Needed: the outer wall of a vacuum pump's second chamber, 5,000 a year. Datum: shaft axis and the face on the chamber. Places are (across, up) in mm, compression side negative.

- Chamber: 60 bore, centred 6 below the axis, round a 47.97 rotor.
- Journal: 19.98 diameter, reaching 13 into the plate, 49 N, 1,400 rpm.
- M6 tie bolts clamp it from outside at (±35, 12) and (±27, −33).
- Air valve, from above: M10 × 1 stub 11 long, O-ring 8.5 × 1.5, axis at −24 across and 7 behind the face, shoulder 31 up.
- Below the stub, a 6 mm ball shuts upward on a spring 4.7 outside and 10.1 long. It may drop about 1.7. Air passing it must reach the chamber's compression side.
- The chamber also needs a fine, steady feed of oil.
- Behind the plate lies an oil bath at atmospheric pressure, up to 80 °C.

One iron casting can be wall, bearing and valve housing, so the plate is cast, milled, bored and ground. The 20 mm bearing runs right through and draws oil from the bath at its open end. It carries 49 / (20 × 12) = 0.2 MPa.

The air valve sets the 14 mm thickness. Its O-ring recess, chamfered to 12 mm at the mouth, leaves 1 mm of iron on each side.

Below the thread the hole steps to 7 mm for the ball and 5 mm for the spring. The 5 mm pocket guides the spring, and its rim stops the ball after 1.7 mm. A 3.5 mm airway is drilled from the same mouth, 2.6 mm off centre, so it passes beside ball and spring without cutting the thread. A 3 mm hole joins it to the chamber, outside the rotor's edge.

The oil jet is 0.8 mm for only its last 4 mm and 3 mm before that. The fine drill then goes 5 diameters deep instead of 17.5.

The model, in CadQuery:

```python
"""End plate. x runs across and y up from the shaft's axis; z = 0 is the face on the oil bath, z = PLATE_T the face on the chamber."""

import cadquery as cq

CLOSE_M6 = 6.4
LEAD_IN = 0.5
BALLAST = (-123, -24)
BALLAST_THREAD = 10
BALLAST_BORE = 3
BALLAST_FOOT = 11
BALLAST_GLAND = 11
BALLAST_GLAND_DEPTH = 2.5
CHECK_ROOM, CHECK_ROOM_DEPTH, CHECK_POCKET, CHECK_DEPTH = 7, 17, 5, 26  # the pocket guides the spring and stops the ball
OFFSET = 6
PLATE_T, FIRST_L, CENTRE_T, SECOND_L = 14, 54, 28, 20
BLOCK_R, DECK_W, CAST_STOCK = 37, 66, 2
DECK = 31
JOURNAL = 20
TIE_BOLTS = [(-35, 12), (35, 12), (27, -33), (-27, -33)]
STATOR_SCREWS = [(-36, -12), (36, -12)]
BALLAST_PORT, BALLAST_WAY, OIL_WAY, OIL_JET, JET_D = (-26.6, -14), 3.5, 3, (-23, -19), 0.8
FIRST_X = -PLATE_T - FIRST_L
CENTRE_X = FIRST_X - CENTRE_T
SECOND_X = CENTRE_X - SECOND_L
END_X = SECOND_X - PLATE_T


def from_above(v):
    """The level v of a piece that is built along the shaft; places on it are (along, across)."""
    return cq.Workplane("ZX", origin=(0, v, 0))


def iron_casting(length, deck):
    """The section that plates and stators share, as cast: parted at half length, with stock on faces and deck."""
    section = (
        cq.Sketch()
        .push([(0, -OFFSET)])
        .circle(BLOCK_R)
        .push([(0, (deck + CAST_STOCK) / 2)])
        .rect(DECK_W, deck + CAST_STOCK)
        .push(TIE_BOLTS + STATOR_SCREWS)
        .circle(6.5)
        .clean()
        .reset()
        .vertices()
        .fillet(3)
    )
    return (
        cq.Workplane("XY", origin=(0, 0, length / 2))
        .placeSketch(section)
        .extrude(length / 2 + CAST_STOCK, taper=1.1)
        .mirror("XY", (0, 0, length / 2), union=True)
    )


def iron_block(length, deck=DECK, bolt_hole=CLOSE_M6):
    envelope = cq.Workplane("XY").box(100, 100, length, centered=(True, True, False)).translate((0, deck - 50, 0))
    return (
        iron_casting(length, deck)
        .intersect(envelope)
        .copyWorkplane(cq.Workplane("XY", origin=(0, 0, length)))
        .pushPoints(TIE_BOLTS)
        .hole(bolt_hole)
    )


face, along = cq.Workplane("XY", origin=(0, 0, PLATE_T)), BALLAST[0] - END_X
ballast = [(along, BALLAST[1])]

plate = (
    iron_block(PLATE_T)
    .copyWorkplane(face)
    .pushPoints([(0, 0)])
    .cskHole(JOURNAL, JOURNAL + 2 * LEAD_IN, 90)  # its outer end lies open in the oil
)
plate = (
    plate.copyWorkplane(from_above(DECK))
    .pushPoints(ballast)
    .cskHole(BALLAST_GLAND, BALLAST_GLAND + 2 * LEAD_IN, 90, BALLAST_GLAND_DEPTH)
    .pushPoints(ballast)
    .hole(BALLAST_THREAD, BALLAST_FOOT + 1)
    .pushPoints(ballast)
    .hole(BALLAST_THREAD - 1, BALLAST_FOOT + 2.5)
    .pushPoints(ballast)
    .hole(CHECK_ROOM, CHECK_ROOM_DEPTH)
    .pushPoints(ballast)
    .hole(CHECK_POCKET, CHECK_DEPTH)
    .pushPoints([(along, BALLAST_PORT[0])])
    .hole(BALLAST_WAY, DECK - BALLAST_PORT[1] + 1)  # beside ball and spring
)
plate = (
    plate.copyWorkplane(face)
    .pushPoints([BALLAST_PORT])
    .hole(BALLAST_BORE, PLATE_T / 2)
    .pushPoints([OIL_JET])
    .hole(JET_D)
)
plate = (
    plate.copyWorkplane(cq.Workplane("XY"))
    .pushPoints([OIL_JET])
    .circle(OIL_WAY / 2)
    .cutBlind(PLATE_T - 4)
)

result = plate
```
